Insulating base of a 750 A boat fuse holder; 20,000 a year. Datum: centre of the mounting face, x lengthwise, z up.

- Bulkhead: four M5 pan-head screws at 124.9 x 36.9 mm; footprint within 165 x 55 mm.
- Four steel studs: M10 at x ±58.5, M8 at ±30.75. Round collars (15 and 13 mm) from z 24 to 20; hexagon heads (19 and 17 mm across flats) from z 20 to 15.5, at any angle. Hold them against 21.5 and 12.5 Nm, and against 400 N lengthwise at an M10 stud's tip, z 52.5.
- Copper plates, underside z 24, |x| 19.5 to 72, 27 mm wide, rest on the collars only. Under each, at x ±43.7, a 5 mm dimple reaches down to z 23.6.
- Hot fuse between them, underside z 24.7.
- Clear cover: four legs at x ±28, outer faces y ±20, land at z 20. Tongues 13.6 x 2 mm hook outward to y ±21.7 at z 17.25, tips at z 13.5. They bend from z 46.5, by 1.6 mm at the hook, to enter. Above z 26.8 the legs' inner faces are at y ±16.9; stop them within 1.5 mm inward.
- Live metal 5 mm from screws; UL 94 V-0.

The base must grip four steel heads, insulate them and latch a cover. I injection mould it round the studs in PA6-GF30 V0, which is stiff and flame-retardant.

- The pedestals stop at z 23.5, 0.5 mm under the plates, to keep clamp force out of the plastic. That leaves 3.5 mm of plastic over each hexagon, which holds it down when a cable pulls at the stud's tip.
- Under the plates' dimples only 0.1 mm is left. A slightly warped pedestal uses that up, and the plate then bears on plastic as well as on its collars. As drawn, the base doesn't surely meet that need: each pedestal must get a round recess at x ±43.7, 6 mm across and 0.4 mm deep. That makes the gap 0.5 mm there too, leaves 2.1 mm of wall and stays clear of the hexagons.
- Coring from below keeps most walls near 2.5 mm. Round cups enclose the heads at any angle, with at least about 1.5 mm beside the corners and 2.5 mm beneath.
- The deck at z 20 has four slots, 14.5 x 4.1 mm. Their outer edges are 2.5 mm ledges for the hooks, open below, so no slides are needed.
- Four small lugs, outer faces near y ±15.5, stop the legs after about 1.4 mm.
- A 13 mm deep pocket leaves air under the fuse.
- Counterbores of 9.7 mm seat the screw heads at z 7, about 5.7 mm from the nearest stud head.

CAD program (build123d, mm):

```python
"""Base. Moulded round the heads of the four studs."""

from math import radians, sqrt, tan
from types import SimpleNamespace
from build123d import *

WALL = 2.5  # general wall
DRAFT, FINE_DRAFT = 2, 0.5
SIDES = (-1, 1)
ON_FACE = (Align.CENTER, Align.CENTER, Align.MIN)
BASE_L, BASE_W, BASE_R, EDGE_R = 146.7, 48.9, 6, 0.5
FLANGE_H, DECK_H, FENCE_H, PEDESTAL_H = 10, 20, 22.5, 23.5
PEDESTAL_X, PEDESTAL_W, PEDESTAL_R = 13.5, 29.6, 10
TOWER_IN, TOWER_OUT, TOWER_R = 21.3, 40, 2.5
CHANNEL_IN, CHANNEL_OUT = 15.8, 22
POCKET_L, POCKET_W, POCKET_DEPTH, POCKET_R, FLOOR_R = 25, 44, 13, 1.9, 1
BAY_L, BAY_W = 33, 6
LUG_X, LUG_Y, LUG_L, LUG_W, LUG_H = 25.7, 14.65, 2.4, 2, 4.3
FIX_X, FIX_Y, FIX_D = 124.9, 36.9, 5.5  # ISO 273 clearance holes for M5
COUNTERBORE_D, COUNTERBORE_Z = 9.7, 7  # for ISO 7045 pan heads, or cheese heads on ISO 7092 washers; socket heads would stand only 4.4 from a stud head
BOSS_D, RIB_Z, RIB_T, CUP_WALL, HOOK_WALL = 13.2, 5, 1.2, 2, 1.8
PAD_CORE_X, PAD_CORE_L, PAD_CORE_W = 30, 14, 28.6
END_BLOCK_X, END_CORE_R, END_CORE_FROM, END_CORE_ARC, END_CORE_W = 51, 13.3, 30, 25, 2
PLATE_Z = 24
CABLE_STUD = SimpleNamespace(x=117 / 2, d=10, pitch=1.5, length=28.5, hole=10.2, collar=15, head=19)
FUSE_STUD = SimpleNamespace(x=61.5 / 2, d=8, pitch=1.25, length=19.5, hole=8.2, collar=13, head=17)
STUDS = (CABLE_STUD, FUSE_STUD)
HEAD_H = 4.5
COLLAR_H = 4
CUP_H = PEDESTAL_H - (PLATE_Z - COLLAR_H - HEAD_H - WALL)
LID_W = 39.2
RIM_Z = 31.2
LEG_X = 28
LEG_W = 16.6
LEG_PROUD = 0.1
LEG_PLAY = 0.15


def lean(height, angle=FINE_DRAFT):
    """How far a drafted face moves over this height."""
    return height * tan(radians(angle))


LEG_Y = LID_W / 2 + LEG_PROUD + lean(RIM_Z)  # a leg's outer face at its shoulder
SLOT_OUT, SLOT_L, SLOT_W = LEG_Y + LEG_PLAY, 14.5, 4.1  # outer edge


def plug(plan, top, depth, angle=DRAFT):
    """A drafted prism that narrows downward from the height top."""
    with BuildPart() as prism:
        extrude(plan, amount=depth)
        draft(prism.faces().filter_by(Plane.XY, reverse=True), Plane.XY, angle)
        mirror(about=Plane.XY.offset(top / 2), mode=Mode.REPLACE)
    return prism.part


def pocket_plan(margin=0):
    """The air pocket under the fuse, with a wider bay on each side."""
    with BuildSketch() as plan:
        Rectangle(POCKET_L + 2 * margin, POCKET_W)
        with GridLocations(0, POCKET_W - BAY_W, 1, 2):
            Rectangle(BAY_L + 2 * margin, BAY_W + 2 * margin)
        fillet(plan.vertices(), POCKET_R)
    return plan.sketch


def stud_head(stud):
    """The collar bears under the plate at z = 0; the wider hexagon below it keys into the base against torque and pull."""
    with BuildPart() as head:
        with BuildSketch():
            Circle(stud.collar / 2)
        extrude(amount=-COLLAR_H)
        with BuildSketch(Plane.XY.offset(-COLLAR_H)):
            RegularPolygon(stud.head / 2, 6, major_radius=False)
        extrude(amount=-HEAD_H)
    return head.part


def pedestal_plan(inset=0):
    with BuildSketch() as plan:
        RectangleRounded(BASE_L - 2 * inset, PEDESTAL_W - 2 * inset, PEDESTAL_R - inset)
        Rectangle(2 * (PEDESTAL_X + inset), BASE_W, mode=Mode.SUBTRACT)
    return plan.sketch


def base_hollow():
    # The room cored out under the base, between its walls, bosses and ribs
    with BuildPart() as hollow:
        with BuildSketch():
            RectangleRounded(BASE_L - 2 * WALL, BASE_W - 2 * WALL, BASE_R - WALL)
        extrude(amount=FLANGE_H - WALL, taper=DRAFT)
        fillet(hollow.edges().group_by(Axis.Z)[-1], FLOOR_R)
        with BuildSketch():
            RectangleRounded(2 * (TOWER_OUT - WALL), BASE_W - 2 * WALL, FLOOR_R)
        extrude(amount=DECK_H - WALL, taper=DRAFT)
        with BuildSketch():
            add(pedestal_plan(WALL))
            with GridLocations(2 * PAD_CORE_X, 0, 2, 1):
                Rectangle(PAD_CORE_L, PAD_CORE_W)
        extrude(amount=PEDESTAL_H - WALL, taper=DRAFT)
        fillet(hollow.edges().group_by(Axis.Z)[-1], EDGE_R)
        # Room for the hooks' noses
        with BuildSketch(), GridLocations(2 * LEG_X, BASE_W - 2 * HOOK_WALL - SLOT_W, 2, 2):
            Rectangle(LEG_W, SLOT_W)
        extrude(amount=DECK_H - WALL, taper=DRAFT)
        # Wall round the pocket
        add(plug(pocket_plan(WALL), DECK_H, POCKET_DEPTH + WALL), mode=Mode.SUBTRACT)
        # Cups that key and insulate the stud heads: round, as a hexagon may stand at any angle in the mould
        for stud in STUDS:
            with BuildSketch(mode=Mode.PRIVATE) as plan:
                Circle(stud.head / sqrt(3) + CUP_WALL)
            cup = plug(plan.sketch, PEDESTAL_H, CUP_H)
            with GridLocations(2 * stud.x, 0, 2, 1):
                add(cup, mode=Mode.SUBTRACT)
        # The outer cups merge with the pedestals' walls, and the thick corners are cored
        with BuildSketch(mode=Mode.PRIVATE) as plan:
            Rectangle(BASE_L / 2 - END_BLOCK_X, PEDESTAL_W)
        end_block = plug(plan.sketch, PEDESTAL_H, CUP_H)
        with GridLocations(BASE_L / 2 + END_BLOCK_X, 0, 2, 1):
            add(end_block, mode=Mode.SUBTRACT)
        with BuildSketch():
            with BuildLine(mode=Mode.PRIVATE):
                arc = CenterArc((CABLE_STUD.x, 0), END_CORE_R, END_CORE_FROM, END_CORE_ARC)
            SlotArc(arc, END_CORE_W)
            mirror(about=Plane.XZ)
            mirror(about=Plane.YZ)
        extrude(amount=PEDESTAL_H - WALL, taper=FINE_DRAFT)
        # Screw bosses
        with GridLocations(FIX_X, FIX_Y, 2, 2):
            Cone(BOSS_D / 2, BOSS_D / 2 + lean(PEDESTAL_H), PEDESTAL_H, align=ON_FACE, mode=Mode.SUBTRACT)
        # One rib along, and one across under each cable stud
        for plane, places in ((Plane.YZ, [0]), (Plane.XZ, [s * CABLE_STUD.x for s in SIDES])):
            with BuildSketch(plane):
                with Locations([(place, RIB_Z) for place in places]):
                    Trapezoid(RIB_T + 2 * lean(DECK_H, DRAFT / 2), DECK_H, 90 + DRAFT / 2, align=ON_FACE[1:])
            extrude(amount=BASE_L / 2, both=True, mode=Mode.SUBTRACT)
    return hollow.part


def base_form():
    """The moulding, with the room of its inserts still filled."""
    hollow = base_hollow()
    with BuildPart() as base:
        # Flange, deck and latch towers
        with BuildSketch():
            RectangleRounded(BASE_L, BASE_W, BASE_R)
        extrude(amount=PEDESTAL_H, taper=DRAFT)
        with BuildSketch(Plane.XZ) as side:
            Polygon((0, 0), (BASE_L, 0), (BASE_L, FLANGE_H), (TOWER_OUT, FLANGE_H),
                    (TOWER_OUT - lean(FENCE_H - FLANGE_H, DRAFT), FENCE_H),
                    (TOWER_IN + lean(FENCE_H - DECK_H, DRAFT), FENCE_H), (TOWER_IN, DECK_H), (0, DECK_H), align=None)
            fillet(side.vertices().sort_by_distance((TOWER_OUT, FLANGE_H))[0], TOWER_R)
            mirror(about=Plane.YZ)
        extrude(amount=BASE_W, both=True, mode=Mode.INTERSECT)
        flanks = base.faces().sort_by(Axis.Y)
        fillet([e for f in (flanks[0], flanks[-1]) for e in f.edges() if e.center().Z > FLANGE_H - EDGE_R], EDGE_R)
        # Channels in which the cover's legs land, and the pads behind them
        with BuildSketch(Plane.YZ), Locations((0, DECK_H)):
            Trapezoid(2 * CHANNEL_OUT, PEDESTAL_H - DECK_H, 90 + DRAFT, align=ON_FACE[1:])
        extrude(amount=BASE_L / 2, both=True, mode=Mode.SUBTRACT)
        pad_out = TOWER_OUT - lean(DECK_H - FLANGE_H, DRAFT)
        with BuildSketch(Plane.XY.offset(DECK_H)):
            with GridLocations(TOWER_IN + pad_out, 0, 2, 1):
                Rectangle(pad_out - TOWER_IN, 2 * CHANNEL_IN)
        extrude(amount=PEDESTAL_H - DECK_H, taper=DRAFT)
        fillet([base.edges().sort_by_distance((sx * pad_out, sy * LEG_Y, DECK_H))[0] for sx in SIDES for sy in SIDES], TOWER_R)
        # Pedestals, with the lugs that flank the link plates and stop the cover's legs inward
        extrude(pedestal_plan(), amount=PEDESTAL_H, taper=DRAFT)
        with BuildSketch(Plane.XY.offset(PEDESTAL_H)):
            with GridLocations(2 * LUG_X, 2 * LUG_Y, 2, 2):
                Rectangle(LUG_L, LUG_W)
        extrude(amount=LUG_H, taper=DRAFT)
        fillet([e for e in base.edges() if e.center().Z > PEDESTAL_H + EDGE_R], EDGE_R)
        # Pocket
        add(plug(pocket_plan(), DECK_H, POCKET_DEPTH), mode=Mode.SUBTRACT)
        fillet(base.edges(Select.LAST).group_by(Axis.Z)[0], FLOOR_R)
        add(hollow, mode=Mode.SUBTRACT)
        # Slots for the hooks
        with BuildSketch(mode=Mode.PRIVATE) as slots:
            with GridLocations(2 * LEG_X, 2 * SLOT_OUT - SLOT_W, 2, 2):
                Rectangle(SLOT_L, SLOT_W)
        add([plug(slot, DECK_H, WALL, FINE_DRAFT) for slot in slots.sketch.faces()], mode=Mode.SUBTRACT)
        # Fixing holes: their counterbores run up the pedestals' sides
        with Locations((0, 0, COUNTERBORE_Z)), GridLocations(FIX_X, FIX_Y, 2, 2):
            Cone(COUNTERBORE_D / 2, COUNTERBORE_D / 2 + lean(DECK_H), DECK_H, align=ON_FACE, mode=Mode.SUBTRACT)
        with GridLocations(FIX_X, FIX_Y, 2, 2):
            Cone(FIX_D / 2, FIX_D / 2 + lean(FLANGE_H), FLANGE_H, align=ON_FACE, mode=Mode.SUBTRACT)
    return base.part


def stud_places(stud):
    return [Location((s * stud.x, 0, PLATE_Z)) for s in SIDES]


form = base_form()
with BuildPart() as base:
    add(form)
    add([place * stud_head(stud) for stud in STUDS for place in stud_places(stud)], mode=Mode.SUBTRACT)

result = base.part
```
